A quartz flow cell is sealed by squeezing it between gaskets inside a bored aluminium block. We need the threaded plug that closes the bore and holds down the disc spring on top of the stack.

Take the flat step in the bore as datum. It is a ring from 19 to 21 mm in diameter. Above it the bore is plain, 21 mm across, for 1.5 mm, then threaded M22 × 1 up to the block's top at 5.35 mm. The stack ends 0.65 mm below the step. The spring on it is 18 mm across with a 9.2 mm bore, and its inner edge points up. It must be held at a height of exactly 0.65 mm, where it gives 200 N, however hard the assembler tightens.

The block slides under foam 5.8 mm above the step, so nothing may stand higher. Water, methanol, acetonitrile or ethanol may leak onto the plug. One per detector, 1,000 a year.

The spring's height must not depend on the assembler's hand. The plug therefore has one flat end face that presses the spring and also lands on the step. Once it is down, more torque loads the step and not the cell.

The nose is 20.7 mm across, so it passes the thread, and 1.6 mm long, to span the plain part of the bore. About 3 mm of full thread follows. The spring loads it with only 200 / (π × 21 × 3) = 1 MPa.

At 5.3 mm overall the plug ends just below the block's top. That leaves no room for a head, so two 2.5 mm holes, 12 mm apart, take a pin spanner. They begin 4.75 mm from the axis, just outside the edge of a centred spring at 4.6 mm. But the spring has 0.5 mm of play to each side in its 19 mm bore, so its edge can reach 5.1 mm. It would then lie 0.35 mm over a through hole, whose rim would scrape it as the plug turns. The holes are therefore blind, 3 mm deep from the outer face. The drill's point goes about 0.75 mm deeper and still leaves over 1.5 mm, so the spring always bears on unbroken metal.

Leaks include water, which would rust plain steel. The plug is turned from 303 stainless steel, which cuts freely, then drilled and passivated.

The model, in build123d:

```python
"""Clamp screw."""

from build123d import *

Z = Vector(0, 0, 1)
CUT = Mode.SUBTRACT
SIDES = (-1, 1)
CLAMP_M, CLAMP_H, CLAMP_PINS, CLAMP_NOSE = 22, 5.3, 12, (20.7, 1.6)


def at(point, z=Z, x=None):
    """The place at a point, with its z axis along z."""
    return Location(Plane(point, x_dir=x, z_dir=z))


def pegs(points, along, d, length, mode=Mode.ADD):
    with Locations([at(p, along) for p in points]):
        Cylinder(d / 2, length, align=(Align.CENTER, Align.CENTER, Align.MIN), mode=mode)


def holes(points, along, d, depth):
    pegs(points, along, d, depth, CUT)


def turned(*profile):
    """A body of revolution about z, from its (radius, z) corners."""
    with BuildPart(mode=Mode.PRIVATE) as part:
        with BuildSketch(Plane.XZ):
            Polygon(*profile, align=None)
        revolve(axis=Axis.Z)
    return part.part


CLAMP_PROFILE = [(CLAMP_NOSE[0] / 2, 0), (CLAMP_NOSE[0] / 2, CLAMP_NOSE[1]), (CLAMP_M / 2, CLAMP_NOSE[1] + (CLAMP_M - CLAMP_NOSE[0]) / 2)]

with BuildPart() as part:
    add(turned((0, 0), *CLAMP_PROFILE, (CLAMP_M / 2, CLAMP_H), (0, CLAMP_H)))
    holes([(s * CLAMP_PINS / 2, 0, CLAMP_H) for s in SIDES], -Z, 2.5, 3)  # for a pin spanner; blind, as the spring bears on the other face

result = part.part
```
